A shaft that floats in magnets at 32,500 rpm needs a surface which the lower magnet can pull and the lower position sensor can read. The part goes on a ground seat 26.02 mm across, below a collar 38 mm across; measured down from that collar, the magnet's eight poles, each 9 mm wide, stand at 2 to 20 mm and the sensor's at 32 to 36 mm, all round a 38.6 mm bore in which 0.3 mm of air must remain. The poles work at about 0.8 T, the floating shaft sheds heat only by radiation and through thin gas, and 400 are needed a year.

Each point of this surface passes eight poles 542 times a second. In solid steel the changing field would drive eddy currents, and the shaft has little means of losing their heat. The sleeve is therefore a bonded stack of about 109 rings, laser-cut from 0.35 mm electrical steel.

It is 38 mm long, which covers magnet and sensor with 2 mm to spare at each end. The outside is 38 mm for the 0.3 mm gap. The 6 mm wall leads a pole's flux to its neighbour at 0.8 × 9/6 = 1.2 T, below saturation.

The 26 mm bore is shrunk on with 0.01 mm of grip a side. Spinning adds at most 7,650 × 65² = 32 MPa and widens the bore by 32/200,000 × 13 = 0.002 mm, so the grip holds.

Laser-cut edges are not true enough for such a grip or such a gap, so bore and outside are both cut with stock. The bore is ground to 26 mm before the sleeve is shrunk on, and the outside is then ground on the shaft.

CAD program (FreeCAD, mm):

```python
"""Lower journal sleeve, as ground. Z runs up from its lower end; the collar is at z = 38."""

import FreeCAD as App
import Part
from FreeCAD import Vector

SLEEVE_R = 19
LOW_SEAT = 13
SLEEVE_H = 38

sleeve = Part.makeCylinder(SLEEVE_R, SLEEVE_H)
bore = Part.makeCylinder(LOW_SEAT, SLEEVE_H)

result = sleeve.cut(bore)
Part.show(result)
```
